- Carries a camera at the front of a toy car and covers its lamp.
- Datum: the load deck's floor, on the centre line midway between the axles; y forward, z up.
- Camera foot: 50 mm square, centre y 52.5, underside z 35, with a magnet that needs a 40 x 1.5 mm steel disc. Its rim is 2.2 mm thick, with a gap above it 1.4 mm high and 3 mm deep.
- Camera: 52 mm wide; its plug enters from behind at z 62.3, x -7 to 12.7, 8.2 mm thick.
- A power bank 51 mm wide reaches forward to y 40, top at z 26, and must lift 3.4 mm.
- Deck: pilot holes for 2.3 mm screws at x ±38.2, y 31 and 54; front wall at y 72, with a gap 65 mm wide above the floor for this part.
- Guardrail sockets, 4.2 mm bore, from x ±46.4 to ±49.6, at y 42, z 46.4 and y 66, z 28; each is held by a 1.7 x 6 mm screw from outside, along x.
- Lamp window 52 x 15 mm, centre z 3.5, facing forward.
- Wall hits: 27 N forward on the camera, 32 mm above its foot.
- 5,000 yearly.

A forward stop tips the camera over its front edge and lifts the back of the foot: 27 N x 32 / 49 mm = 18 N. Two catches on the rear wall therefore reach 2 mm over the foot's rim. They are 7 mm wide and 1.15 mm thick, all that the gap allows, and bend to about 23 MPa, which polycarbonate bears.

The shell has 2 mm walls. Low ridges hold the foot in place round a recess for the steel disc, and the rear wall is notched for the plug. Below, a tunnel leaves 3.6 mm over the bank.

Four pegs, 4 mm at the tip and 7.4 mm at the root, carry the guardrail. They cost a slide on each side of the mould; the window behind and the lamp's opening take two more. That still beats separate brackets at this volume.

CAD program (build123d, mm):

```python
"""Nose. z runs up from the ground, so the deck's floor, the brief's z 0, lies at 117 (BED_FLOOR); x and y are the brief's."""

from functools import cache
from math import radians, tan
from build123d import *

WALL = 2
RIB = 1.4
DRAFT, RIB_DRAFT = 1.0, 0.6
PILOT = 1.8
CLEAR = 2.5
SMALL_PILOT = 1.45
TUB_TOP = 115
BED_FRONT = 72
BED_LOW = 107
BED_FLOOR = TUB_TOP + WALL
BANK_SIZE, BANK_TAIL = (51, 106, 25), -66
TAPE_SIZE = (40, 20, 1)
BANK_Z = BED_FLOOR + TAPE_SIZE[2]
NOSE_X, NOSE_BACK, NOSE_FRONT, SEAT_FRONT, SEAT_Z, SEAT_TOP = 32.3, 22, 99, 81, 152, 178.5
HOOD_HIGH, HOOD_LOW, TUNNEL_TOP, NOSE_SCREWS_Y, NOSE_SCREW_X = 157, 143, 146.6, (31, 54), 38.2
LAMP_SIZE = (52, 15)
LAMP_Z = 120.5
CHIN_Z = 109
CAMERA_Y = 52.5
CAMERA_LOW = 155.6
DISC_D = 40
DISC_T = 1.5
FOOT_W = 50
FOOT_PLATE = 2.2
CATCH_X = (13, 20)
CATCH_REACH = 2
RAIL_D = 4
BAR_END = 49.6
PEG_HIGH = (42, 163.4)
PEG_LOW = (66, 145)
X, Y, Z = (1, 0, 0), (0, 1, 0), (0, 0, 1)
DOWN = (0, 0, -1)
SIDES = (-1, 1)
CUT, KEEP = Mode.SUBTRACT, Mode.INTERSECT
FRONT_VIEW = Plane(origin=(0, 0, 0), x_dir=X, z_dir=(0, -1, 0))


def lean(height, draft=DRAFT):
    return abs(height) * tan(radians(draft))


def inset(points, by):
    """A counter-clockwise outline with each side moved inward."""
    moved = []
    for a, b, c in zip(points[-1:] + points[:-1], points, points[1:] + points[:1]):
        n, m = (Vector(p[1] - q[1], q[0] - p[0]).normalized() for p, q in ((a, b), (b, c)))
        moved.append(tuple(Vector(*b) + (n + m) * by / (1 + n.dot(m)))[:2])
    return moved


def block(x0, x1, y0, y1, z0, z1, r=0, draft=0, mode=Mode.ADD, on=Plane.XY):
    """A block with these sizes at z0; with draft it narrows toward z1, with negative draft it widens."""
    grow = lean(z1 - z0, -draft) if draft < 0 else 0
    if draft < 0:
        z0, z1 = z1, z0
    width, depth = abs(x1 - x0) + 2 * grow, abs(y1 - y0) + 2 * grow
    with BuildPart() as solid:
        with BuildSketch():
            RectangleRounded(width, depth, r + grow) if r else Rectangle(width, depth)
        extrude(amount=abs(z1 - z0), taper=abs(draft))
    add(on.location * Location(((x0 + x1) / 2, (y0 + y1) / 2, z0), (0 if z1 > z0 else 180, 0, 0)) * solid.part, mode=mode)


def prism(points, on, start, end, mode=Mode.ADD):
    """An outline on a plane, extruded from start to end along its normal."""
    with BuildSketch(on.offset(start)) as outline:
        Polygon(*points, align=None)
    extrude(outline.sketch, amount=end - start, dir=on.z_dir, mode=mode)


def turned(profile, at=(0, 0, 0), along=Z, mode=Mode.ADD):
    """A closed profile of (radius, height), revolved about an axis."""
    with BuildPart() as solid:
        with BuildSketch(Plane.XZ):
            Polygon(*profile, align=None)
        revolve(axis=Axis.Z)
    add(Plane(at, x_dir=Y if abs(Vector(along).normalized().X) > 0.9 else None, z_dir=along).location * solid.part, mode=mode)


def boss(d, at, height, along=Z, draft=DRAFT, mode=Mode.ADD):
    """A round boss or core pin, d across at its tip, that rises from at."""
    turned([(0, 0), (d / 2 + lean(height, draft), 0), (d / 2, height), (0, height)], at, along, mode)


def hole(d, at, depth, along=Z):
    boss(d, at, depth, along, 0, CUT)


def pilot(at, depth, along, d=PILOT):
    """A screw's pilot hole with its lead-in and draft."""
    mouth = d / 2 + 0.03
    turned([(0, 0), (mouth + 0.25, 0), (mouth, 0.25), (mouth - lean(depth, RIB_DRAFT), depth), (0, depth)], at, along, CUT)


NOSE_IN = NOSE_X - WALL


@cache
def nose_body(wall):
    """The nose's outside, or the room inside its wall, which is open below."""
    low = CHIN_Z - 2 * wall
    with BuildPart() as body:
        block(-NOSE_X + wall, NOSE_X - wall, NOSE_BACK + wall, NOSE_FRONT - wall, low, SEAT_TOP + 1, 4 - wall, RIB_DRAFT)
        side = [(NOSE_BACK - 5, low), (NOSE_FRONT + 5, low), (NOSE_FRONT + 5, HOOD_LOW - 4.4), (SEAT_FRONT + WALL, HOOD_HIGH), (SEAT_FRONT - 4, HOOD_HIGH), (NOSE_BACK + 16, SEAT_TOP), (NOSE_BACK - 5, SEAT_TOP)]
        prism(inset(side, wall), Plane.YZ, -40, 40, KEEP)
        if wall:
            block(-40, 40, 0, SEAT_FRONT + wall, SEAT_Z - wall, SEAT_TOP + 2, 0, -RIB_DRAFT, CUT)
        else:
            fillet([e for e in edges() if e.bounding_box().min.Z > HOOD_LOW - 2 and (abs(e.center().X) > 1 or not NOSE_BACK + 2 < e.center().Y < NOSE_FRONT - 2)], 0.8)
            block(-NOSE_X + 2.6, NOSE_X - 2.6, NOSE_BACK + 2.6, SEAT_FRONT, SEAT_Z, SEAT_TOP + 2, 2, -RIB_DRAFT, CUT)
    return body.part


def tunnel(mode):
    block(-NOSE_IN + 1.2, NOSE_IN - 1.2, NOSE_BACK - 2, NOSE_BACK + 5, BED_LOW, TUNNEL_TOP, draft=RIB_DRAFT, mode=mode)


def nose_step(mode):
    """Behind its chin the nose stands on the bed's floor."""
    block(-45, 45, 0, BED_FRONT + 0.2, BED_FLOOR, BED_LOW - 1, draft=-DRAFT, mode=mode)


def seat_window(mode):
    block(-7.2, 7.2, SEAT_Z + 0.4, 161, -NOSE_BACK - 3.2, -NOSE_BACK + 1, 3, -DRAFT, mode, FRONT_VIEW)


def lamp_opening(mode):
    block(-LAMP_SIZE[0] / 2, LAMP_SIZE[0] / 2, LAMP_Z - LAMP_SIZE[1] / 2, LAMP_Z + LAMP_SIZE[1] / 2, -NOSE_FRONT + 2.6, -NOSE_FRONT - 1, 2.5, -DRAFT, mode, FRONT_VIEW)


FOOT_BACK = CAMERA_Y - FOOT_W / 2
CATCH_LOW = SEAT_Z + FOOT_PLATE + 0.1


def catch_windows(mode):
    """The openings under the seat's two catches."""
    for s in SIDES:
        block(s * (CATCH_X[0] - 0.3), s * (CATCH_X[1] + 0.3), NOSE_BACK + 2.3, FOOT_BACK + CATCH_REACH + 0.3, TUNNEL_TOP - 0.5, CATCH_LOW, draft=DRAFT, mode=mode)


with BuildPart() as nose:
    add(nose_body(0))
    add(nose_body(WALL), mode=CUT)
    tunnel(CUT)
    nose_step(CUT)
    # the notch for the camera's plug, the window under it and the lamp's opening
    with BuildSketch(FRONT_VIEW.offset(-NOSE_BACK - 5)):
        Polygon((-9.2, 165), (9.2, 165), (14.7, SEAT_TOP + 0.1), (18, SEAT_TOP + 0.1), (18, SEAT_TOP + 2), (-18, SEAT_TOP + 2), (-18, SEAT_TOP + 0.1), (-14.7, SEAT_TOP + 0.1), align=None)
        fillet([v for v in vertices() if abs(v.X) < 16], 3)
    extrude(amount=6, mode=CUT)
    for s in SIDES:
        prism([(s * (NOSE_X - 2), SEAT_TOP + 0.5), (s * (NOSE_X + 1), SEAT_TOP + 0.5), (s * (NOSE_X + 1), SEAT_TOP - 4.5)], FRONT_VIEW, -SEAT_FRONT, -NOSE_BACK + 1, CUT)
    seat_window(CUT)
    lamp_opening(CUT)
    # the seat: a recess for the magnet's disc, ridges round the camera's foot, catches over its rear rim, and two ribs below
    boss(DISC_D + 2 * WALL, (0, CAMERA_Y, SEAT_Z - WALL + 0.2), DISC_T, DOWN, 30)
    hole(DISC_D + 0.4, (0, CAMERA_Y, SEAT_Z - DISC_T), DISC_T + 1)
    block(-18, 18, CAMERA_Y + FOOT_W / 2 + 0.4, CAMERA_Y + FOOT_W / 2 + 1.5, SEAT_Z + 1.4, SEAT_Z - 0.5, draft=-3)
    for s in SIDES:
        block(s * (FOOT_W / 2 + 0.3), s * (FOOT_W / 2 + 1.5), CAMERA_Y - 18, CAMERA_Y + 18, SEAT_Z + 2.2, SEAT_Z - 0.5, draft=-3)
        block(s * 10 - 0.6, s * 10 + 0.6, NOSE_BACK + 2, FOOT_BACK - 0.4, SEAT_Z + 2.2, SEAT_Z - 0.5, draft=-3)
        block(s * CATCH_X[0], s * CATCH_X[1], NOSE_BACK + 2, FOOT_BACK + CATCH_REACH, CATCH_LOW, CAMERA_LOW - 0.15, draft=3)
        block(s * 18 - RIB / 2, s * 18 + RIB / 2, BANK_TAIL + BANK_SIZE[1] + 2, SEAT_FRONT + 1, BANK_Z + BANK_SIZE[2], SEAT_Z - WALL + 0.3, draft=-RIB_DRAFT)
        for y, z in (PEG_HIGH, PEG_LOW):
            turned([(0, NOSE_X - 1.3), (3.7, NOSE_X - 1.3), (3, 40), (RAIL_D / 2 + 0.1, 40.2), (RAIL_D / 2, BAR_END - 0.3), (RAIL_D / 2 - 0.3, BAR_END), (0, BAR_END)], (0, y, z), (s, 0, 0))
            pilot((s * BAR_END, y, z), BAR_END - NOSE_X - 1.3, (-s, 0, 0), SMALL_PILOT)
        for y in NOSE_SCREWS_Y:
            block(s * (NOSE_X - 1), s * (NOSE_SCREW_X + 3.2), y - 3.2, y + 3.2, BED_FLOOR, BED_FLOOR + 2.4, 0.8, 3)
            hole(CLEAR, (s * NOSE_SCREW_X, y, BED_FLOOR), 3)
    catch_windows(CUT)

result = nose.part
```
